- Needed: a cover that keeps dust, hair and loose wires off the magnet and sensors at the tail of a small drive motor.
- Datum: outer face of the round sensor board, on the motor's axis.
- The board is 33 mm across and 1.6 mm thick. On one side a tab carries the socket, outside that circle.
- A 14 mm magnet ring spins on the axis; its shaft ends 4.7 mm above the board. Two solder tags rise 0.8 mm, 12 mm to each side.
- Fixing points: two M2 threads, 12.5 mm from the axis, at right angles to the tags. They start under the board and are 4 mm deep.
- The opposite motor's tail begins beyond a plane 9.4 mm above the board.
- No load but handling. Indoors, motor warmth. 3,000 a year.

A thin cup with two sunk screws, needed 3,000 times a year, suits a simple two-plate mould. ABS is tough enough for handling.

The cap is 33 mm across, flush with the board, and 8.8 mm high, which leaves 0.6 mm to the middle plane. With a 1.2 mm top, the roof clears the spinning shaft by 2.9 mm.

Screw heads on top would cross that plane. They sit instead in two wells, open to the side, on seats 2.4 mm above the board. An M2 x 8 screw then passes 2.4 mm of cap and 1.6 mm of board and uses all 4 mm of thread. The wells' inner walls stay 1.8 mm clear of the magnet.

Because the wells are open sideways and widen upward, they draw with the outer half of the mould and need no slides. Walls have 1° of draft. Inside corners are rounded by 0.6 and 0.8 mm.

The part in FreeCAD (millimetres):

```python
"""Encoder cap."""

import math

import FreeCAD as App
import Part
from FreeCAD import Vector

CLEAR = {2: 2.2, 2.5: 2.7, 3: 3.2, 4: 4.2}  # close clearance holes
DRAFT = 1
CAN_D = 33
ENCODER_SCREWS = [(0, 12.5), (0, -12.5)]
CAP_L, CAP_WALL = 8.8, 1.2
CAP_INSIDE_R, CAP_WELL_BLEND = CAP_WALL / 2, 0.8  # under the cap's top, and where the screws' wells meet its side
CAP_SEAT = 2.4  # under the screws' heads


def drafted_disc(radius, height):
    return Part.makeCone(radius, radius - height * math.tan(math.radians(DRAFT)), height)


def cap_room():
    height = CAP_L - CAP_WALL
    room = drafted_disc(CAN_D / 2 - CAP_WALL, height)
    room = room.cut(cap_wells(2.4 + CAP_WALL, 0)).removeSplitter()
    # the upright corners at the wells' mouths, outside the screws
    mouths = [
        e for e in room.Edges
        if e.BoundBox.ZLength > height / 2 and abs(e.CenterOfMass.y) > ENCODER_SCREWS[0][1] + 0.5
    ]
    room = room.makeFillet(CAP_WELL_BLEND, mouths)
    top = [e for e in room.Edges if e.CenterOfMass.z > height - 0.01]
    return room.makeFillet(CAP_INSIDE_R, top)


def cap_wells(radius, floor):
    """Two notches, open to the side, that sink the cap's screws."""
    top_radius = radius + CAP_L * math.tan(math.radians(DRAFT))
    wells = []
    for x, y in ENCODER_SCREWS:
        # half a cone on the inner side of the screw, and a straight run out through the can's side
        end = Part.makeCone(radius, top_radius, CAP_L, Vector(x, y, floor), Vector(0, 0, 1), 180)
        if y > 0:
            end.rotate(Vector(x, y, floor), Vector(0, 0, 1), 180)
        section = Part.makePolygon([
            Vector(x - radius, y, floor),
            Vector(x + radius, y, floor),
            Vector(x + top_radius, y, floor + CAP_L),
            Vector(x - top_radius, y, floor + CAP_L),
            Vector(x - radius, y, floor),
        ])
        run = Part.Face(section).extrude(Vector(0, 0.8 * y, 0))
        wells.append(end.fuse(run).removeSplitter())
    return Part.makeCompound(wells)


cap = drafted_disc(CAN_D / 2, CAP_L)
cap = cap.makeFillet(0.8, [e for e in cap.Edges if e.CenterOfMass.z > CAP_L - 0.01])
cap = cap.cut(cap_wells(2.4, CAP_SEAT))
cap = cap.cut(cap_room())
for x, y in ENCODER_SCREWS:
    cap = cap.cut(Part.makeCylinder(CLEAR[2] / 2, CAP_L + 2, Vector(x, y, -1)))

result = cap.removeSplitter()
Part.show(result)
```
